- Guides the tip of a 4 m rock bolt into line just before the rock.
- Sits in a 75 mm bore of a 25.4 mm steel plate. The bolt comes from behind, pushed with up to 8 kN.
- The bolt is 25 mm thick, and its tip may sag about 15 mm and whip as it turns. Its nut (36 mm across flats) and the 54 mm driver behind it must pass too.
- Neighbours behind the plate: a 52 mm bush flange centred 115 mm from the bolt's axis, and a fixed stop 90 mm from that axis. The driver's cradle halts 68 mm short of the plate.
- Rock dust, water, steel scraping on steel. 40 a year.

The driver sets the throat: 60 mm leaves 3 mm round its 54 mm body, and the nut passes easily. From there a cone opens to 130 mm over 45 mm of length. A 25 mm bolt is caught up to 52 mm off line, over three times its sag, which leaves room for whip.

Outside, the funnel is a plain 136 mm cylinder. That stays 21 mm clear of the bush flange and ends 23 mm before the cradle's halt.

The step down to the spigot rests on the plate's rear face, so the bolt's push presses the funnel home. The spigot, 0.08 mm larger than the bore and 25 mm long, needs only to hold it in place and doesn't stand out in front.

Bolts scrape along the cone, so it is 42CrMo4, turned from thick tube.

The part in build123d (millimetres):

```python
"""Bolt funnel. Gathers the bolt's sagging tip, and passes its nut and the driver."""

from build123d import *

PRESS = 0.08
FUNNEL_D = 130
FUNNEL_L = 45
FUNNEL_BORE = 60
FUNNEL_SEAT = 75


def outline(points, plane=Plane.XY):
    """A sketch through corners (x, y) or (x, y, radius)."""
    with BuildSketch(plane) as sketch:
        Polygon(*[p[:2] for p in points], align=None)
        for x, y, radius in (p for p in points if len(p) == 3):
            fillet(sketch.vertices().sort_by_distance((x, y, 0))[0], radius)
    return sketch.sketch


def lathe(points, plane=Plane.XY, mode=Mode.ADD):
    """Revolves corners (r, z) about the plane's normal."""
    revolve(outline(points, Plane(plane.origin, plane.x_dir, -plane.y_dir)), Axis(plane.origin, plane.z_dir), mode=mode)


r, bore, mouth = (FUNNEL_SEAT + PRESS) / 2, FUNNEL_BORE / 2, FUNNEL_D / 2
with BuildPart() as piece:
    lathe([(bore, -25), (r - 1, -25), (r, -23), (r, 0), (mouth + 3, 0), (mouth + 3, FUNNEL_L), (mouth, FUNNEL_L), (bore, 0)])

result = piece.part
```
